- Dirt bin of a floor robot. It lifts out by hand, and a station also sucks it empty from below. Owners want to see how full it is. It must hold 300 ml besides its filter.
- Datum: x from the middle, y forward from the wheel axle, z from the floor.
- Well: x ±84, y -64 to -5.4, from z = 14.5, opening upward by 0.6 degrees. The lid's underside is at z = 66, with a 1.5 mm gasket below it.
- Air comes in at the front through x ±30, z 24 to 40, and leaves at the rear through x ±34, z 21 to 31. Soft lips round both rub on the bin.
- Filter 88 x 48.2 x 10 mm, upright before the rear window, with a foam sheet squeezed to 3.1 mm in front.
- Two doors below, for ports of 28 x 24 mm at x ±66, y -38.5. They hang on 2 x 32 mm pins at y = -56, z = 12.3.
- The lid's catches hook on at z = 53, y = -26, where the well has recesses out to x ±89.
- 200,000 a year.

Being dropped and being looked through both point to clear polycarbonate, injection moulded. Walls and floor are 2.2 mm. The outside stands 0.4 mm off the well and follows its 0.6 degree taper, which is the mould's draft as well.

Inside there are on average 163.3 x 53.9 x 48.2 mm, or 424 ml. The filter and its foam, with their grooves and the gap behind, take 70 ml, which leaves about 350 ml.

Two upright grooves hold filter and foam, open at the top so that both slide out. A low sill between them closes the gap under the filter's rear edge, so air can't pass beneath it. The lower front and rear edges have 1.5 mm chamfers, or they would catch the soft lips on the way down.

Each end has a barb, 8 mm wide and 1.2 mm proud, for the lid's catch. Under the floor, pairs of lugs grip the door pins. One slide at each end forms the barb and cores the pin's holes together, and one more draws each air window.

The part in FreeCAD (millimetres):

```python
"""Bin."""

from math import radians, sqrt, tan

import FreeCAD as App
import Part
from FreeCAD import Vector

BIN_WALL = 2.2
DEEP_DRAFT = 0.6
PIN_GRIP = 0.02
FLOOR = 14.5
INLET = (-30, 30, 24, 40)
WELL = (-84, 84, -64, -5.4)
BIN_RIM = 64.9
BIN_CHAMFER = 1.5
OUTLET = (-34, 34, 21, 31)
FILTER = (88, 10, 48.2)
PORT_X = 66
PORT = (28, 24)
PORT_LAND = 3
DOOR_HINGE = (-56, 12.3)
DOOR_PIN_L = 32
CATCH_X = 84.4
CATCH_Y = -26
CATCH_Z = 53
CATCH_BARB = (0.8, 8)

DOOR_Y = DOOR_HINGE[0] + 2.5 + PORT_LAND + PORT[1] / 2  # the middle of port and door


def rect(x0, x1, y0, y1, r, z):
    """A wire at height z, with corners of radius r."""
    def line(xa, ya, xb, yb):
        return Part.makeLine(Vector(xa, ya, z), Vector(xb, yb, z))

    def corner(x, y, start):
        return Part.makeCircle(r, Vector(x, y, z), Vector(0, 0, 1), start, start + 90)

    return Part.Wire([
        line(x0 + r, y0, x1 - r, y0),
        corner(x1 - r, y0 + r, 270),
        line(x1, y0 + r, x1, y1 - r),
        corner(x1 - r, y1 - r, 0),
        line(x1 - r, y1, x0 + r, y1),
        corner(x0 + r, y1 - r, 90),
        line(x0, y1 - r, x0, y0 + r),
        corner(x0 + r, y0 + r, 180),
    ])


def polygon(points):
    return Part.makePolygon(points + points[:1])


def cradle(radius, at, reach):
    """A round seat, with drafted cheeks that run up by reach."""
    y, z = at
    lean = 0.03
    c = sqrt(1 - lean ** 2)
    foot_y, foot_z = radius * c, z - radius * lean
    top_y, top_z = (radius + reach * lean) / c, z + reach
    left, right = Vector(0, y - foot_y, foot_z), Vector(0, y + foot_y, foot_z)
    seat = Part.Arc(left, Vector(0, y, z - radius), right).toShape()
    cheeks = Part.makePolygon([right, Vector(0, y + top_y, top_z), Vector(0, y - top_y, top_z), left])
    return Part.Face(Part.Wire([seat] + cheeks.Edges))


def window(sizes, y, length):
    """A core for a window, from y along the y axis by length."""
    face = Part.Face(rect(*sizes, 2.5, -y)).rotated(Vector(0, 0, 0), Vector(1, 0, 0), 90)
    return face.extrude(Vector(0, length, 0))


def bin_outline(wall, z):
    by = 0.4 + wall
    return rect(WELL[0] + by, WELL[1] - by, WELL[2] + by, WELL[3] - by, 4 - by, z)


def bin_block(wall, z0):
    """The bin's outline, true at z0, which widens up to the rim."""
    spread = (BIN_RIM - z0) * tan(radians(DEEP_DRAFT))
    return Part.makeLoft([bin_outline(wall, z0), bin_outline(wall - spread, BIN_RIM)], True, True)


FILTER_Y, BIN_FLOOR = WELL[2] + 5 + FILTER[1] / 2, FLOOR + BIN_WALL
FILTER_BACK = FILTER_Y - FILTER[1] / 2


def guide(by, z):
    """The outline of the groove at the filter's +x end, narrowed by an inset."""
    x, y = FILTER[0] / 2 + 0.1, FILTER_Y + FILTER[1] / 2 + 3.1
    x0, x1, x2 = x - 3 + by, x + by, x + 2.5 - by
    y0, y1, y2, y3 = WELL[2] + 1.2 + by, FILTER_BACK - by, y + by, y + 2.5 - by
    points = [(x0, y0), (x2, y0), (x2, y3), (x0, y3), (x0, y2), (x1, y2), (x1, y1), (x0, y1)]
    return polygon([Vector(u, v, z) for u, v in points])


(back, front), tip = (WELL[2] + 0.4, WELL[3] - 0.4), CATCH_X + CATCH_BARB[0]
lug = cradle(2.2, DOOR_HINGE, FLOOR - DOOR_HINGE[1])

dust_bin = bin_block(0, FLOOR)
for y, s in ((back, 1), (front, -1)):  # these chamfers pass the seals' lips
    chamfer = polygon([
        Vector(-100, y + s * BIN_CHAMFER, FLOOR),
        Vector(-100, y - s, FLOOR),
        Vector(-100, y - s, FLOOR + BIN_CHAMFER + 1),
    ])
    dust_bin = dust_bin.cut(Part.Face(chamfer).extrude(Vector(200, 0, 0)))
dust_bin = dust_bin.cut(bin_block(BIN_WALL, BIN_FLOOR))

# grooves for the filter and its foam, the barb for the lid's catch, and the door's lugs
narrowing = (BIN_RIM - BIN_FLOOR) * tan(radians(DEEP_DRAFT))
groove = Part.makeLoft([guide(0, BIN_FLOOR), guide(narrowing, BIN_RIM)], True, True)
barb_y = CATCH_Y - CATCH_BARB[1] / 2
barb = Part.Face(polygon([
    Vector(CATCH_X - 1, barb_y, CATCH_Z),
    Vector(tip, barb_y, CATCH_Z),
    Vector(tip, barb_y, CATCH_Z + 0.6),
    Vector(CATCH_X - 1, barb_y, CATCH_Z + 3.8),
])).extrude(Vector(0, CATCH_BARB[1], 0))
fittings = [groove, barb]
for x in (PORT_X - DOOR_PIN_L / 2, PORT_X + DOOR_PIN_L / 2 - 3):
    fittings.append(lug.translated(Vector(x, 0, 0)).extrude(Vector(3, 0, 0)))
fittings += [f.mirror(Vector(0, 0, 0), Vector(1, 0, 0)) for f in fittings]

# with the grooves and the lid's gasket, a closed seat for the filter
seat = Part.makeBox(FILTER[0] - 4, FILTER_BACK - WELL[2] - 1.2, 2.1,
                    Vector(2 - FILTER[0] / 2, WELL[2] + 1.2, BIN_FLOOR))
dust_bin = dust_bin.multiFuse(fittings + [seat]).removeSplitter()

for x in (PORT_X, -PORT_X):
    port = rect(x - PORT[0] / 2, x + PORT[0] / 2, DOOR_Y - PORT[1] / 2, DOOR_Y + PORT[1] / 2, 2, FLOOR)
    dust_bin = dust_bin.cut(Part.Face(port).extrude(Vector(0, 0, BIN_WALL)))

dust_bin = dust_bin.cut(window(INLET, WELL[3] - 3.4, 60))
dust_bin = dust_bin.cut(window(OUTLET, WELL[2] + 3.4, -60))
pin = Part.makeCylinder((2 - PIN_GRIP) / 2, 200, Vector(-100, *DOOR_HINGE), Vector(1, 0, 0))
dust_bin = dust_bin.cut(pin)

result = dust_bin.removeSplitter()
Part.show(result)
```
